Where a robot's harness enters and leaves its hollow upper arm, a conduit gland has to be held over a window in the casting. The window is larger than the gland's thread, so that its nut can pass.

All sizes are in mm from the window's centre.

- Window: 44 wide and 58 high, with round ends.
- Machined pad round it: 66 × 86, with four M4 threads, 7 deep, on 48 × 68. Its face is masked bare of paint; the screws go in with thread-locker.
- Gland on the centre: M32 × 1.5, with 9 of thread behind its shoulder. Its lock nut is 36 across flats and 5 thick.
- The conduit flexes with the joint; allow 100 N sideways, 26 out from the plate.
- Gland and arm must be joined electrically, for the earth.
- Splashes and dust.
- Two in each robot, 800 a year.

A flat plate does this job, so it is laser-cut from DC01 sheet and needs no tool of its own. The gland's thread settles its thickness: 3 mm of sheet and 5 mm of nut use 8 of the 9 mm.

The plate is 64 × 84 mm. It overlaps the window by 10 mm at the sides and 13 mm at the ends, and stays 1 mm inside the machined pad all round. The 8 mm corner radii are concentric with the four 4.5 mm screw holes. The gland's hole is 32.5 mm, and the nut's 41.6 mm corners pass the window.

The sideways pull makes 100 × 26 = 2.6 N·m. Across the 48 mm screw pitch that is 27 N on each of two screws, so four M4 are ample.

The plate is powder-coated, with the seats of gland and screws masked bare, and its back too where it lies on the pad. The earth passes from the back to the bare pad, since thread-locker can insulate the screws. A thin smear of contact grease between the two, kept out of the threads, stops splashes from corroding the bare faces.

CAD program (CadQuery, mm):

```python
"""Harness plate."""

import cadquery as cq

CLEAR = {3: 3.4, 4: 4.5, 5: 5.5, 6: 6.6, 8: 9, 10: 11, 12: 13}
GLAND_PLATE = (64, 84, 3)
GLAND_PITCH = (48, 68)
GLAND_HOLE = 32.5

SHEET_T = GLAND_PLATE[2]

plate = (
    cq.Workplane("XY")
    .rect(GLAND_PLATE[0], GLAND_PLATE[1])
    .extrude(SHEET_T)
    .edges("|Z")
    .fillet(8)
    .faces(">Z")
    .workplane(origin=(0, 0, SHEET_T))
    .hole(GLAND_HOLE)
    .faces(">Z")
    .workplane(origin=(0, 0, SHEET_T))
    .rarray(*GLAND_PITCH, 2, 2)
    .hole(CLEAR[4])
)

result = plate
```
